We need the iron core for the rotor of a four-pole, 50 kW alternator that turns at 1,800 rpm and takes 336 N·m. Everything is measured from the shaft's centre line.

The shaft's seat is ground to 70.04 mm. The stator's bore is 250 and its stack 240 long; match that length and leave a 1.5 mm air gap. Each pole carries a wound coil, 27 mm wide and 28 high on each side, on 0.3 mm paper that reaches 2.5 mm past the coil. The coils must be held against spinning outward, and neighbouring coils mustn't touch. Two glass-fibre wedges in each gap between poles brace the neighbouring coils apart.

Five 12 mm copper bars a pole, 11° apart on a radius of 115, are driven in from the end and must stay tight. The winding runs hot, class H. We make 1,200 rotors a year.

Bolted-on poles would need joints that carry coil pull and flux, so all four poles are in one lamination. At 0.5 mm, a 240 mm stack takes 480 laminations, or 576,000 a year, which pays for a die that also interlocks them. The steel is M400-50A.

The outside is 247 mm, for the 1.5 mm gap. The shoes' undersides lie 95 mm from the centre. A coil's inner corner is then 95 − 0.3 − 28 = 66.7 mm out along its pole, and with a pole 76 wide it is 38 + 0.3 + 27 = 65.3 mm off the pole's middle. That leaves 2 mm between neighbours. A pole 80 wide would make them collide.

The shoes are 136 wide, so they cover coil and paper and stop both from moving out along the pole. They don't stop a coil from spreading: the middle of its side lies 80.7 mm out and 51.8 mm off the pole's middle, so it is also pushed sideways, with 64% of the outward force. The wedges between the coils must take that. The bar holes are 11.98 mm for a drive fit. The bore is 70, and the shrink on the 70.04 seat drives the core without a key.

The part in build123d (millimetres):

```python
"""Rotor core."""

from build123d import *

CUT = Mode.SUBTRACT
STATOR_BORE = 250
AIR_GAP = 1.5
STACK_AT = 210
STACK_L = 240
POLE_W = 76
SHOE_W = 136
SHOE_R = 95
DAMPER_D, DAMPER_R, DAMPER_STEP, DAMPER_DRIVE = 12, 115, 11, 0.02  # the last is the drive fit's interference; the bars carry the backward field of a single phase
EXCITER_AT = 570
BEARING_AT = 680
BEARING = (40, 90, 23)
SEATS = {"hub": (60, 35), "fan": (66, 105), "collar": (80, STACK_AT), "core": (70, STACK_AT + STACK_L), "neck": (62, EXCITER_AT), "exciter": (55, 635),
         "shoulder": (52, BEARING_AT), "bearing": (BEARING[0], BEARING_AT + BEARING[2])}  # diameter, where it ends
DAMPER_SPOTS = [Rot(0, 0, 90 * pole + DAMPER_STEP * k) * Pos(DAMPER_R, 0) for pole in range(4) for k in range(-2, 3)]

with BuildPart() as part:
    with BuildSketch():
        with PolarLocations(SHOE_R / 2, 4):
            Rectangle(SHOE_R, POLE_W)
        with PolarLocations(SHOE_R + 20, 4):
            Rectangle(40, SHOE_W)
        Circle(STATOR_BORE / 2 - AIR_GAP, mode=Mode.INTERSECT)
        Circle(SEATS["core"][0] / 2, mode=CUT)
        with Locations(*DAMPER_SPOTS):
            Circle((DAMPER_D - DAMPER_DRIVE) / 2, mode=CUT)
    extrude(amount=STACK_L)

result = part.part
```
